A wing swings 30° each way about a flexure: a polyimide film, 0.075 mm thick and 1.8 mm wide, with a modulus of 2,500 MPa and yield near 3 % strain. Your part clamps the film's fixed end. One lies on each face, so a robot needs eight and a year 160.

The datum is a stop face on the frame. The film starts there, and its bending axis lies 1.10 mm out. On the far side, the moving block grips the film from 0.45 mm beyond the axis. One of the pair is glued, through a packer, to a frame tongue 1.8 mm wide that reaches 0.75 mm from the stop.

The linkage pushes with 0.85 N along the film, reversing at 400 Hz. The film must neither yield nor buckle, and it must bend only where it is free.

The only real question is where the leaf lets go of the film. It ends 0.45 mm before the axis, like the block beyond it, so the film is free over 0.9 mm and bends evenly about the axis.

- Mean strain at 30°: 0.075 × 0.524 / (2 × 0.9) = 2.2 %. With 0.6 mm free it would be 3.3 %, past yield.
- Buckling: π² × 2,500 × (1.8 × 0.075³ / 12) / 0.9² = 1.9 N, over twice the push. With 1.2 mm free it would be 1.1 N, which is too close.

That makes a plain rectangle, 0.65 mm long and 1.8 mm wide, as wide as the film and the tongue. It ends 0.10 mm inside the tongue's tip, so it is backed all along.

It is cut by laser from carbon laminate, 0.08 mm thick with its sheet adhesive. This is far stiffer than the film, so the edge of the clamp stays sharp. Being flat, it can be pressed onto the film as a ply.

The part in CadQuery (millimetres):

```python
"""Ground leaf. x runs outward from the film's bending axis, so the stop face is at x = -1.10."""

import cadquery as cq

SHEET = 0.16
SKIN = 0.08  # 70 um of carbon with its sheet adhesive
ROLL_X = 8.8  # from the robot's centre to the middle of the roll
ROLL_LENGTH = 5
CONTACT = 0.1  # the layer of paste at the roll's end
ROLL_IN = ROLL_X - ROLL_LENGTH / 2
BASE_X = ROLL_IN - CONTACT - SHEET
WINDOW_LENGTH = 6.5
POST = 0.85
RUNG_DEPTH = 0.5
FRAME_OUT = BASE_X + WINDOW_LENGTH + POST
FRONT_X = FRAME_OUT - RUNG_DEPTH - SHEET
HINGE_LENGTH = 1.8
GAP = 0.9
PIVOT_X = FRAME_OUT + 0.6
GROUND_END = FRONT_X + SHEET - PIVOT_X  # where the ground leaf starts, level with the stop face
start = GROUND_END
end = -GAP / 2
width = HINGE_LENGTH
thickness = SKIN

result = cq.Workplane("XY", origin=(start, 0, 0)).box(
    end - start, width, thickness, centered=(False, True, False)
)
```
